Output shaft of a 5:1 planetary stage that raises a robot arm sideways. Datum: rear face of the rear bearing; forward is positive.

- Bearings: two 6002 (15 mm bore, 9 wide), at 0 and 20.5, with a spacer between and a 7 mm collar from the front one to the hub.
- Three planets, 14 mm across the tips and 6.3 wide, centred at -6.8, on hardened pins 4 x 12 at 10.5 mm radius. The shaft carries the pins' front ends; a separate plate at -10.1 holds the rear ends and is fixed to the shaft by three M2.5 screws at 11.5 mm radius.
- The sun, 9.8 mm across, reaches to -2.8.
- The ring gear round the planets has a 32.5 mm bore.
- Hub: 15 mm bore from 36.5 to 67.5, key 5 x 5 x 20 centred at 48.5, drawn on by an M6 screw and washer at 67.5.
- Load: 24 N m of torque; in another pose about 42 N m of bending at the front bearing.
- Greased, slow; 10 a year.

Making shaft and planet carrier one piece saves a joint that would have to pass 24 N m in very little length. I turn it from 42CrMo4 and mill the carrier and keyway.

The head is 31.8 mm across, 0.35 mm a side inside the ring gear. Three slots, 15 mm wide and 6.6 deep, give the planets 0.5 mm of side room. The posts left between them take the plate's screws. The pins press into the 3 mm flange in front of the slots. A central bore of 11 mm clears the sun.

A 19 mm shoulder stands 0.5 mm proud of the head, so only the bearing's inner ring touches. Beyond the bearings the diameter drops to 14.97 mm, so that the shaft slides through them and into the hub. It ends 0.5 mm short of the washer's seat, so the end screw clamps the hub.

Bending is worst where the keyway starts: about 41 N m on 260 mm³, or 160 MPa, which tempered steel bears easily.

The model, in CadQuery:

```python
"""Drive shaft. Its head is the carrier of the abduction stage. z runs forward from the head's rear face, which lies at -10.1 from the brief's datum."""

from math import cos, radians, sin
import cadquery as cq

PITCHES = {2.5: 0.45, 4: 0.7, 5: 0.8, 6: 1, 7: 0.75, 8: 1.25}
CORE_EXTRA = 3
FINE_EDGE = 0.3
BULGE = 3.5
MODULE = 0.7
SUN_TEETH, PLANET_TEETH, PLANETS = 12, 18, 3
SUN_ROOM = 11
SUN_FLOOR = 17.5
PLANET_ROOM = 6.6
PLANET_SLOT = 15
PIN_SEAT = 3.98
CARRIER_D = 31.8
CARRIER_SCREW_R = 11.5
WEB_Y = 7.4
CUP_WEB = 3.5
PLATE_T = 2.5
PLATE_SCREW = 2.5
PLATE_TAP = 6.5
HUB_X = 63
HUB_T = 39
HUB_RECESS = 6
CASE_FRONT = 11
HOUSING_WALL = 6
BEARING_D = 15
BEARING_W = 9
BEARING_X = (28.5, 49)
SHAFT_FLANGE = 3
SHAFT_SHOULDER = 19
SHAFT_TAP = 17
SHAFT_LEAD, SHAFT_SCREW, SHAFT_END_D = 0.8, 6, 14.97
KEY_L = 20
KEY_X = 77
KEY_DEPTH = 3
KEYWAY_W = 4.98
SERVO_X = CASE_FRONT - HOUSING_WALL + BULGE
ORBIT = MODULE * (SUN_TEETH + PLANET_TEETH) / 2
PLANET_ANGLES = [360 * k / PLANETS for k in range(PLANETS)]
PLANET_SPOTS = [(ORBIT * cos(radians(a)), ORBIT * sin(radians(a))) for a in PLANET_ANGLES]
POST_SPOTS = [(-CARRIER_SCREW_R * cos(radians(a)), -CARRIER_SCREW_R * sin(radians(a))) for a in PLANET_ANGLES]
WEB_TOPS = (WEB_Y + PLATE_T, WEB_Y + CUP_WEB)  # where the planets' room begins, from SERVO_X; the first is this shaft's, the second another stage's
SHAFT_X = SERVO_X + WEB_TOPS[0]
SHAFT_L = HUB_X + HUB_T - HUB_RECESS - 0.5 - SHAFT_X
NOSE_END = BEARING_X[1] + BEARING_W


def tapped_hole(body, d, depth):
    """Down the z axis from the top face: countersink, thread, and the core hole beyond it."""
    return (
        body.faces(">Z").workplane(origin=(0, 0, 0))
        .cskHole(d, d + 2 * FINE_EDGE, 90, depth)
        .faces(">Z").workplane(origin=(0, 0, 0))
        .hole(d - PITCHES[d], depth + CORE_EXTRA)
    )


def planet_slots():
    """Three slots, open outward; the carrier's posts stand between them."""
    return (
        cq.Workplane("XY")
        .polarArray(ORBIT + CARRIER_D / 4, 0, 360, PLANETS)
        .slot2D(CARRIER_D / 2 + PLANET_SLOT, PLANET_SLOT)
        .extrude(PLANET_ROOM)
    )


head_t = PLANET_ROOM + SHAFT_FLANGE
shoulder_z = BEARING_X[0] - SHAFT_X
nose_z = NOSE_END - SHAFT_X

shaft = (
    cq.Workplane("XY")
    .circle(CARRIER_D / 2).extrude(head_t)
    .faces(">Z").workplane().circle(SHAFT_SHOULDER / 2).extrude(shoulder_z - head_t)
    .faces(">Z").workplane().circle(BEARING_D / 2).extrude(nose_z - shoulder_z)
    .faces(">Z").workplane().circle(SHAFT_END_D / 2).extrude(SHAFT_L - nose_z)  # slides through the bearings and into the hub's core
    .faces(">Z").edges().chamfer(SHAFT_LEAD)
)

sun_room = cq.Workplane("XY").circle(SUN_ROOM / 2).extrude(SUN_FLOOR - WEB_TOPS[0])
pin_seats = (
    cq.Workplane("XY", origin=(0, 0, PLANET_ROOM))
    .pushPoints(PLANET_SPOTS)
    .circle(PIN_SEAT / 2)
    .extrude(shoulder_z)
)
shaft = shaft.cut(planet_slots()).cut(sun_room).cut(pin_seats)

# tapped holes in the posts, from the rear face
rear = cq.Workplane(cq.Plane(origin=(0, 0, 0), xDir=(1, 0, 0), normal=(0, 0, -1)))
rear_spots = [(x, -y) for x, y in POST_SPOTS]
shaft = (
    shaft.copyWorkplane(rear)
    .pushPoints(rear_spots)
    .cskHole(PLATE_SCREW, PLATE_SCREW + 2 * FINE_EDGE, 90, PLATE_TAP)
    .pushPoints(rear_spots)
    .hole(PLATE_SCREW - PITCHES[PLATE_SCREW], head_t)
)

shaft = tapped_hole(shaft, SHAFT_SCREW, SHAFT_TAP)

keyway = (
    cq.Workplane("YZ", origin=(BEARING_D / 2 - KEY_DEPTH, 0, KEY_X - SHAFT_X))
    .slot2D(KEY_L, KEYWAY_W, 90)
    .extrude(KEY_DEPTH)
)

result = shaft.cut(keyway)
```
